- A tray for a drone's control electronics, kept off the vibrating hub plate by four rubber mounts.
- Datum: a point on the deck's plan; +X faces the hub's cable opening, whose edge is 90 mm away.
- Mounts: 15 mm across and 15 mm high, M4 screws from above, at X −65, Y ±42 and X 22, Y ±95.
- Two flight controllers, 64 × 48 mm, 90 g each, at X 42, Y ±46.
- Radio, 70 × 50 mm, 120 g, at X −30, Y 0.
- Stop receiver, 60 × 44 mm, 70 g, at X −35, Y 88.
- All four units are stuck down on foam tape.
- Dry, under a canopy. 30 a year.

The units weigh 370 g together, so strength is no issue. What they need is one flat, stiff surface, so that both flight controllers feel the same motion. A flat plate of 2 mm 6061 does that at about 0.2 kg, and its mass helps the rubber mounts.

It measures 156 × 250 mm. All four units lie fully on it, and its edge stays 12 mm short of the cable opening. The corners are rounded to 30 mm.

The only holes are four of 4.5 mm for the mounts. Tape holds the units, so a different radio or controller needs no new drilling. Laser cutting makes the whole shape in one operation, and 30 a year justifies nothing more.

The part in FreeCAD (millimetres):

```python
"""Avionics deck."""

import FreeCAD as App
import Part
from FreeCAD import Vector

AVIONICS_L = 156
AVIONICS_W = 250
AVIONICS_T = 2
DAMPERS = [(x, s * y) for x, y in ((-65, 42), (22, 95)) for s in (1, -1)]
CLEAR = {3: 3.4, 4: 4.5, 5: 5.5, 6: 6.6, 8: 8.4, 10: 10.5}
length = AVIONICS_L
width = AVIONICS_W
radius = 30
thickness = AVIONICS_T
holes = DAMPERS
d = CLEAR[4]

panel = Part.makeBox(length, width, thickness, Vector(-length / 2, -width / 2, 0))
corners = [e for e in panel.Edges if abs(e.CenterOfMass.z - thickness / 2) < 1e-6]
panel = panel.makeFillet(radius, corners)
panel = panel.cut([Part.makeCylinder(d / 2, thickness + 2, Vector(x, y, -1)) for x, y in holes])

result = panel
Part.show(result)
```
